Top and bottom edges of a safety fence's mesh panels need a cross member that keeps the frame square.

- It fits between two upright square tubes, 30 x 30 mm, whose facing sides are 790 mm apart, and is welded to both.
- Its outer face must be level with theirs, since one sheet of 6 mm wire mesh is welded across all of them.
- Nothing may stand out beyond the panel's upper or lower edge.
- Load at mid-span: about 60 N sideways, from someone leaning on the mesh. It also carries up to 95 N of the mesh's weight.
- Indoors, coated together with the panel.
- 880 a year, 22 to each fence.

The load is small: 60 N at the middle of 790 mm makes 11.9 N m, and the mesh's weight adds 9.4 N m the other way. A 30 x 30 x 2 mm tube has a section modulus of about 1,870 mm³, so it sees about 11 MPa. What decides the section is the frame around it.

A 30 mm tube lies level with the uprights on both faces, so the mesh meets one plane and the corner welds need no packing. A 2 mm wall is thick enough to weld without burning through.

The rail is mild steel, sawn square to 790 mm. It has no holes, because it is held only by its welds. With 880 a year, a plain saw cut keeps each one cheap.

The model, in FreeCAD:

```python
"""Panel rail."""

import FreeCAD as App
import Part
from FreeCAD import Vector

BAY = 900
POST = 50
FRAME = 30
FRAME_WALL = 2


def rounded_bar(length, width, height, radius):
    """A bar from the origin along X, with its long edges rounded."""
    bar = Part.makeBox(length, width, height, Vector(0, -width / 2, -height / 2))
    long_edges = [e for e in bar.Edges if abs(e.tangentAt(e.FirstParameter).x) > 0.99]
    return bar.makeFillet(radius, long_edges)


def box_tube(length, width, height, wall):
    """A length of rectangular hollow section from the origin along X."""
    outside = rounded_bar(length, width, height, 1.5 * wall)
    inside = rounded_bar(length, width - 2 * wall, height - 2 * wall, 0.5 * wall)
    return outside.cut(inside)


def make_panel_rail():
    return box_tube(BAY - POST - 2 * FRAME, FRAME, FRAME, FRAME_WALL)


result = make_panel_rail()
Part.show(result)
```
